Each lifting eye of a turntable sits in a round well under the deck, formed by a sleeve of 150 mm inside radius and 6.35 mm wall, and split down the middle by a 19 mm rib; this part closes the bottom on one side of the rib, and 480 are needed a year. From the well's centre, the turntable's axis lies 1,150 mm inward along the rib and 340 mm to one side, and a ring rail runs below at 1,165 to 1,235 mm from that axis. Rain and dirt fall in, no water may drip on the rail, and the only load is a dropped shackle.

The well lies right over the ring rail, so it needs a closed bottom with a drain in the right place.

The part is a disc of 164.4 mm radius, cut off straight at the rib's face. It reaches 8 mm beyond the sleeve's outside, a ledge for a fillet weld round the outside.

The 8 mm drain sits 135 mm outward along the rib and 30 mm off its middle. On either side of the rib that point is at least 86 mm outside the rail. Because the outline is symmetrical, the same plate turned over serves the other side, with its hole still outward.

Plate of 6.35 mm S235 matches the sleeve for welding and stands up to a dropped shackle. Outline and drain are laser cut together, and paint follows welding.

CAD program (build123d, mm):

```python
"""Well floor."""

from build123d import *

T6 = 6.35
T19 = 19.05
SLEEVE_R = 150
WELD_LAND = 8
WELL_DRAIN_D, WELL_DRAIN_AT = 8, (135, 30)
ON_EDGE = (Align.CENTER, Align.MIN)


def beside_rib(radius):
    """What lies of a disc on one side of a lifting rib."""
    with BuildSketch() as sketch:
        Circle(radius)
        with Locations((0, T19 / 2)):
            Rectangle(3 * radius, radius, align=ON_EDGE, mode=Mode.INTERSECT)
    return sketch.sketch


with BuildPart() as floor:
    extrude(beside_rib(SLEEVE_R + T6 + WELD_LAND), T6)
    with Locations(WELL_DRAIN_AT):
        Hole(WELL_DRAIN_D / 2)

result = floor.part
```
